- Sets how far a bearing carrier stands from its housing, and so the 0.15 mm gap at the end of a blower's rotor.
- It lies between two flat faces: the housing and the carrier's flange, 120 in diameter.
- The carrier's pilot, 91.98 in diameter, passes through the middle.
- Four M6 screws on a 104 circle, at 45° to the horizontal, clamp the joint.
- Two M8 jack screws in the flange, on the horizontal line 52 either side of the centre, must reach the housing.
- The fitter must be able to change it with the bearing and carrier still on the shaft.
- Oil splash; no movement.
- Two of the four carriers in each blower take it, those at the gear end; 400 blowers a year.

A full ring could only come off over the end of the shaft. This piece is therefore one half of a ring, and two go under each carrier. With the screws out, each half slides away sideways.

The cut lies 6 mm from the centreline, so a pair leaves a 12 mm slot. Both M8 jack screws pass through it to the housing with 2 mm to spare on each side.

The outside follows the flange at 120 mm, and the 93 mm inside clears the pilot by about 0.5 all round. Each half has two 6.6 mm holes for the M6 screws.

It is laser cut from flat DC01 sheet. The nominal thickness is 0.5 mm, and the same outline is cut in other thicknesses, so the fitter can correct the gap either way. Any change in thickness moves the rotor by the same amount.

The model, in OpenSCAD:

```openscad
// Shim. Half a ring: it slides out sideways, and the bearing stays on its shaft.

$fn = 360;

CARRIER_OD = 120;
RETAINER_CIRCLE = 104;
SHIM_T = 0.5;  // halves under the gear-end flanges; the fitter picks the thickness that gives the end gap
SHIM_ID = 93;
SHIM_PARTING = 12;
M6_CLEAR = 6.6;

eps = 1;

module on_circle(d, n, start) {
    for (k = [0 : n - 1])
        rotate(start + 360 * k / n)
            translate([d / 2, 0])
                children();
}

module disc(od, bore) {
    difference() {
        circle(d = od);
        circle(d = bore);
        on_circle(RETAINER_CIRCLE, 4, 45)
            circle(d = M6_CLEAR);
    }
}

module shim() {
    linear_extrude(SHIM_T)
        intersection() {
            disc(CARRIER_OD, SHIM_ID);
            translate([-CARRIER_OD / 2 - eps, SHIM_PARTING / 2])
                square([CARRIER_OD + 2 * eps, CARRIER_OD / 2]);
        }
}

shim();
```
